Each set of snare wires ends in two of these, so 6,000 a year. The plate joins the wires to the cord and lies on the drum's thin film. Datum: the film, and the plate's edge on the wires' side.

Twenty coiled steel wires, 2 mm in outside diameter and 2.45 apart, are soldered on and reach 9.2 mm past that edge. They must lie on the film. A 1.4 mm cord comes along the film from the other side in two strands and loops through the plate about 16 mm from the edge, 30 mm between strands. Some players use a flat strap instead, up to 16 mm wide. The set pulls up to 130 N. The cord or strap runs out through a 62 mm gap in the hoop. The plate lies wholly inside the hoop, and mustn't cut the film or the cord.

Solder and a pressed form both suit brass, here 0.6 mm sheet, blanked, pressed, pierced and trimmed, then tumbled.

The wires' side is raised 2 mm, so the plate lies on top of the coils while they rest on the film. This land is 9.5 mm long and takes the full solder lap; 130 N shared by twenty wires is 6.5 N a joint. A 45 degree step then brings the plate down to the film.

The wires span 48.6 mm, and a 52 mm width covers them with 1.7 mm a side. Two 2.6 mm eyes, 30 mm apart, take the cord. Each opens into a pressed channel 1.5 mm high, so the cord runs underneath without lifting the plate. Between the eyes an 18 x 2.5 mm slot takes a strap, and a tongue behind it leaves metal for the strap to pull on. Outer corners are rounded at 2.5 mm to spare the film.

Round corners alone don't protect the film and the cord. Piercing and trimming leave the sheet's edges sharp and burred, and each strand bends over the edge of its eye with up to 65 N. So before the wires are soldered on, the plates are tumbled, in media fine enough to work inside the eyes, until no burr is left and the edges of the outline, eyes and slot are rounded to about 0.2 mm. The program draws these edges square and leaves the rounding to the tumbling.

The part in FreeCAD (millimetres):

```python
"""End plate. Origin under the middle of the wires' edge, y toward the cord.

Edges are drawn square; tumbling rounds them to about 0.2.
"""

from math import cos, radians, sin, tan

import FreeCAD as App
import Part
from FreeCAD import Vector

WIRE_D = 0.4
COIL_R = 0.8
PLATE_W = 52
PLATE_L = 20
PLATE_T = 0.6
PLATE_STEP = 9.5
TONGUE = 3
EYE_Y, EYE_SPAN, EYE_D, STRAP_SLOT, CHANNEL_R, CHANNEL_H = 16.5, 30, 2.6, (18, 2.5), 4.8, 1.5
PLATE_RISE = 2 * COIL_R + WIRE_D
BEND_R, BEND_ANGLE = 1.2, radians(45)


def plate_form(left):
    """All that lies under one face of the end plate: the step over the wires and two channels for the cord."""
    upper, lower = BEND_R + left, BEND_R - left
    foot = PLATE_STEP + PLATE_RISE / tan(BEND_ANGLE) + 2 * BEND_R * tan(BEND_ANGLE / 2)
    x = -(PLATE_W / 2 + 4)

    def upper_bend(angle):
        return Vector(x, PLATE_STEP + upper * sin(angle), PLATE_RISE - BEND_R + upper * cos(angle))

    def lower_bend(angle):
        return Vector(x, foot - lower * sin(angle), BEND_R - lower * cos(angle))

    start = Vector(x, -1, PLATE_RISE + left)
    edges = [
        Part.LineSegment(start, upper_bend(0)).toShape(),
        Part.Arc(upper_bend(0), upper_bend(BEND_ANGLE / 2), upper_bend(BEND_ANGLE)).toShape(),
        Part.LineSegment(upper_bend(BEND_ANGLE), lower_bend(BEND_ANGLE)).toShape(),
        Part.Arc(lower_bend(BEND_ANGLE), lower_bend(BEND_ANGLE / 2), lower_bend(0)).toShape(),
    ]
    rest = Part.makePolygon([
        lower_bend(0),
        Vector(x, foot + PLATE_L, left),
        Vector(x, foot + PLATE_L, -9),
        Vector(x, -1, -9),
        start,
    ])
    profile = Part.Face(Part.Wire(edges + rest.Edges))
    form = profile.extrude(Vector(PLATE_W + 8, 0, 0))

    # Each channel is a rod along y with a round end at the eye
    r = CHANNEL_R + left
    z = CHANNEL_H - CHANNEL_R
    along = Vector(0, 1, 0)
    for side in (-1, 1):
        eye = Vector(side * EYE_SPAN / 2, EYE_Y, z)
        rod = Part.makeCylinder(r, 12, eye, along)
        round_end = Part.makeSphere(r, eye, along, -90, 0, 360)
        form = form.fuse(rod.fuse(round_end))
    return form


def rounded_block(width, length, y):
    block = Part.makeBox(width, length, 20, Vector(-width / 2, y - length / 2, -10))
    upright = [e for e in block.Edges if abs(e.tangentAt(e.FirstParameter).z) > 0.9]
    return block.makeFillet(2.5, upright)


def plate_outline():
    outline = rounded_block(PLATE_W, PLATE_L, PLATE_L / 2)
    tongue = rounded_block(STRAP_SLOT[0] + 6, 2 * TONGUE, PLATE_L)

    r = STRAP_SLOT[1] / 2
    half = STRAP_SLOT[0] / 2 - r
    y = EYE_Y + 0.5
    a, b = Vector(-half, y - r, -10), Vector(half, y - r, -10)
    c, d = Vector(half, y + r, -10), Vector(-half, y + r, -10)
    slot_wire = Part.Wire([
        Part.LineSegment(a, b).toShape(),
        Part.Arc(b, Vector(half + r, y, -10), c).toShape(),
        Part.LineSegment(c, d).toShape(),
        Part.Arc(d, Vector(-half - r, y, -10), a).toShape(),
    ])
    slot = Part.Face(slot_wire).extrude(Vector(0, 0, 20))

    outline = outline.fuse(tongue).cut(slot)
    for x in (-EYE_SPAN / 2, EYE_SPAN / 2):
        outline = outline.cut(Part.makeCylinder(EYE_D / 2, 20, Vector(x, EYE_Y, -10)))
    return outline.removeSplitter()


result = plate_form(PLATE_T).cut(plate_form(0)).common(plate_outline()).removeSplitter()
Part.show(result)
```
